An encoder in a robot's wrist joint reads a ring on a slender output tube. The tube's free end needs a steady bearing, and the reading board must be centred on that bearing. Heights are from the board's underside.

- Reading board: Ø46, 1.2 mm thick, on three 5 mm high feet on the brake.
- The brake has three M2 threads, 4 mm deep, below those feet, on a 40 mm circle at 0°, 120° and 240°. The board has matching clearance holes.
- The output ring, Ø33, turns between 2.2 and 5.7 mm at up to 30 rpm.
- Tube bearing: 17 × 23 × 4 mm, between 6.2 and 10.2 mm. It is already fixed to the tube.
- A circuit board lies above, its underside at 12.5 mm. Two Ø16 cable grommets in it, one on the axis and one 27 mm out at 0°, hang down to 11.05 mm.

The bearing only steadies the tube and carries no working load. 1,200 a year.

The bearing seat and the board's rim must share one axis, so both are turned in one piece of 6061-T6.

- The lower lip is bored Ø46.06 and fits over the board's 1.2 mm edge.
- The middle is bored Ø35, which leaves 1 mm round the turning ring.
- The top is bored Ø23.01 for the bearing, over 3.5 mm of its width. It has no shoulder, so the bearing can settle along the axis.

Three Ø2.4 holes take long M2 screws down through the board into the brake. Their play lets the bearing centre the cup, and with it the board, before the screws are tightened.

The screws bear on a step 2 mm below the top. Their heads therefore end level with the cup at 10.2 mm, 2.3 mm under the circuit board. The head at 0° lies partly below the outer grommet and clears it by 0.85 mm. Lip and bearing seat have 1.5 mm walls.

CAD program (FreeCAD, mm):

```python
"""Small encoder cup. The reading board's underside is at z = 32.5."""

import math
import FreeCAD as App
import Part
from FreeCAD import Vector

SLIP = 0.06
BEARING_FIT = 0.01
CLEARANCE = {2: 2.4, 2.5: 2.9, 3: 3.4, 4: 4.5, 5: 5.5, 6: 6.6, 8: 9}


class Joint:
    """Sizes that the robot's large and small joint modules share. z runs from the output to the cap, x along the branch."""
    pilot, shield_t, clamp_t = 2, 6.5, 2.5
    code_t, code_gap, reader_t = 3.5, 1, 1.2
    steady_w, cup_wall = 4, 1.5  # the output tube's bearing and its cup

    def __init__(self):
        self.spline_z = -self.end + self.spline_t  # top of the circular spline
        self.race_z = self.spline_z + 1  # underside of the outer race
        self.seat_z = self.race_z + self.race_t + self.brim_t  # the reducer's seat
        self.plate_z = self.seat_z + self.plate_t  # floor of the bearing plate's seat
        self.stack_z = self.plate_z + 2 + self.winding
        self.stack_top = self.stack_z + self.stack
        self.deck_z = self.stack_top + self.winding + 1.5 + self.pilot  # seat of the end shield
        self.clamp_z = self.deck_z + self.shield_t  # top of the end shield and of the rear bearing
        self.brake_z = self.clamp_z + self.clamp_t
        self.code_z = self.brake_z + self.brake_h + 0.5
        self.reader_z = self.code_z + self.code_t + self.code_gap
        self.slow_z = self.reader_z + self.reader_t + self.code_gap  # underside of the output code ring
        self.steady_z = self.slow_z + self.code_t + 0.5
        self.tube_top = self.steady_z + self.steady_w
        self.cup_z = self.tube_top - 2  # where the cup's screws bear


class Small(Joint):
    """Axes 4 to 6."""
    end = 46.5
    race_t, brim_t = 12.5, 2
    spline_t = 6
    stack, winding = 8, 4  # frameless motor 50 x 8
    plate_t = 7
    brake_d, brake_h, brake_pcd = 46, 15, 40
    steady_d = 23  # bearing 6703


def polar(r, angle):
    return r * math.cos(math.radians(angle)), r * math.sin(math.radians(angle))


def circle_of(d, n, z, turn=0):
    """Places on a bolt circle."""
    return [Vector(*polar(d / 2, turn + 360 * k / n), z) for k in range(n)]


def steps(z, *runs):
    """Corner points (radius, z) of a stepped diameter that starts at z; each run is (diameter, where it ends)."""
    points = []
    for d, end in runs:
        points += [(d / 2, z), (d / 2, end)]
        z = end
    return points


def section(outside, inside, edge):
    """Half section of a turned piece from its outside and its bore, both listed upward; square outer corners are chamfered."""
    loop = [Vector(r, 0, z) for r, z in outside + inside[::-1]]
    points = []
    for a, b, c in zip(loop[-1:] + loop, loop, loop[1:] + loop[:1]):
        come, go = b - a, c - b
        size = min(edge, math.floor(4 * min(come.Length, go.Length) + 1e-6) / 10)
        come.normalize()
        go.normalize()
        if size >= 0.2 and come.cross(go).y < -0.999:
            points += [b - come * size, b + go * size]
        else:
            points.append(b)
    return Part.Face(Part.makePolygon(points + points[:1]))


def cup_section(j):
    seat, wall = j.reader_z + j.reader_t, 2 * j.cup_wall
    return section(steps(j.reader_z, (j.brake_d + wall, seat + j.cup_wall), (j.brake_pcd + 5, j.cup_z), (j.steady_d + wall, j.tube_top)),
                   steps(j.reader_z, (j.brake_d + SLIP, seat), (j.brake_pcd - 5, j.cup_z - j.cup_wall), (j.steady_d + BEARING_FIT, j.tube_top)), 0.3)


def cup_holes(j):
    depth = j.cup_z - j.reader_z - j.reader_t
    return [Part.makeCylinder(CLEARANCE[2] / 2, depth + 1, p - Vector(0, 0, depth + 0.5))
            for p in brake_places(j, j.cup_z, 0)]


def brake_places(j, z, turn=60):
    return circle_of(j.brake_pcd, 3, z, turn)


j = Small()

part = cup_section(j).revolve(Vector(0, 0, 0), Vector(0, 0, 1), 360)
result = part.cut(cup_holes(j))
Part.show(result)
```
